- Two equal-speed belt drives in a robot's wrist use the same pulley at all four ends: 1,200 a year.
- Belts: HTD 3 mm pitch, 9 mm wide, 474 mm long at 192 mm centres and 600 mm long at 255 mm centres.
- Shafts: 8 mm diameter, 16 mm long from a shoulder, with a 3 mm key standing 1.2 mm proud and an M3 thread in the end.
- A separate 32 mm washer, 1.5 thick, goes under the end screw and guides the belt on the outer side.
- A cover's inner face lies 24 mm from the shoulder; the screw head takes 3 mm.
- Round each motor's shaft, the motor's mounting plate stands 1 mm past the shoulder, with a 30.3 mm hole.
- Peak torque 0.7 N m; up to 5,400 rpm, with constant reversals.
- The belt goes on after the pulleys are in place.

Both belt lengths fit 30 teeth on each end: 2 × 192 + 90 = 474 and 2 × 255 + 90 = 600. So one pulley does for all four places.

Constant reversing at speed calls for low inertia, and 0.7 N m pulls the belt with only 50 N, so aluminium 6061-T6 is enough. The blank is turned, then the teeth are grooved, with their tips rounded to 0.3 mm for the belt's root.

The toothed part is 11 mm wide, which leaves the 9 mm belt 1 mm each side. Only the inner flange, 32 mm across, is part of the pulley. The outer end is bare, so the belt slides on and the washer follows. A 15 mm hub, 4 mm long, leaves 2 mm over the keyway and holds the flange 3 mm clear of the motor's plate. At 16.5 mm the pulley is 0.5 mm longer than the shaft end, so the screw clamps it against the shoulder. Washer and head bring the stack to 21 mm.

CAD program (FreeCAD, mm):

```python
"""Wrist pulley."""

import math
import FreeCAD as App
import Part
from FreeCAD import Vector

FIT = 0.02
FLANGE_T = 1.5

# An HTD pulley along z: hub, flange, teeth.
teeth = 30
pitch = 3
shaft = 8
hub = (15, 4)  # diameter, length
flange = 32
key = (3, 1.2)  # width, height over the shaft
width = 11
edge = 0.3  # chamfer of every outer corner

pitch_d = teeth * pitch / math.pi
tip_d = round(pitch_d - 0.76, 1)
groove = (2, 1.3)  # width and depth
groove_r = tip_d / 2 - groove[1] + groove[0] / 2  # the radius on which the grooves' centres lie
tip_round = 0.3  # the radius on a tooth's edges, for the root of an H3M belt to ISO 13050
teeth_from = hub[1] + FLANGE_T
end = teeth_from + width


def polar(radius, angle):
    return Vector(radius * math.cos(math.radians(angle)), radius * math.sin(math.radians(angle)), teeth_from)


def turned(points):
    """A solid of revolution about z, through corners (radius, z)."""
    corners = [Vector(r, 0, z) for r, z in points]
    face = Part.Face(Part.makePolygon(corners + corners[:1]))
    return face.revolve(Vector(0, 0, 0), Vector(0, 0, 1), 360)


def pulley_teeth():
    """The section of the teeth, with a groove toward +x."""
    tip_r, r = tip_d / 2, groove[0] / 2
    round_r = tip_r - tip_round
    # the angle from a groove's centre to the centre of the rounding beside it
    turn = math.degrees(math.acos((round_r ** 2 + groove_r ** 2 - (r + tip_round) ** 2) / (2 * round_r * groove_r)))
    step = 360 / teeth

    def rounding(angle, side):
        """Where a tooth's rounding meets the groove, its middle, and where it meets the tip."""
        spot = polar(groove_r, angle)
        centre = polar(round_r, angle + side * turn)
        tip = polar(tip_r, angle + side * turn)
        root = spot + (centre - spot) * (r / (r + tip_round))
        middle = (root - centre) + (tip - centre)
        middle.normalize()
        return root, centre + middle * tip_round, tip

    edges = []
    for k in range(teeth):
        angle = k * step
        before = rounding(angle, -1)
        after = rounding(angle, 1)
        following = rounding(angle + step, -1)
        edges += [
            Part.Arc(before[2], before[1], before[0]).toShape(),
            Part.Arc(before[0], polar(groove_r - r, angle), after[0]).toShape(),
            Part.Arc(*after).toShape(),
            Part.Arc(after[2], polar(tip_r, angle + step / 2), following[2]).toShape(),
        ]
    return Part.Face(Part.Wire(edges))


# hub and flange
wheel = turned([
    (0, 0),
    (hub[0] / 2 - edge, 0),
    (hub[0] / 2, edge),
    (hub[0] / 2, hub[1]),
    (flange / 2 - edge, hub[1]),
    (flange / 2, hub[1] + edge),
    (flange / 2, teeth_from - edge),
    (flange / 2 - edge, teeth_from),
    (0, teeth_from),
])

# teeth, chamfered at the free end by a 45 degree cone
end_r = tip_d / 2 - edge
cone = Part.makeCone(end_r + width, end_r, width, Vector(0, 0, teeth_from))
toothed = pulley_teeth().extrude(Vector(0, 0, width)).common(cone)
wheel = wheel.fuse(toothed).removeSplitter()

# bore, chamfered at both ends
bore_r = (shaft + FIT) / 2
bore = turned([
    (0, 0),
    (bore_r + edge, 0),
    (bore_r, edge),
    (bore_r, end - edge),
    (bore_r + edge, end),
    (0, end),
])
wheel = wheel.cut(bore)

# keyway, toward +x
keyway = Part.makeBox(shaft / 2 + key[1] + 0.3, key[0] + FIT, end, Vector(0, -(key[0] + FIT) / 2, 0))
wheel = wheel.cut(keyway)

result = wheel.removeSplitter()
Part.show(result)
```
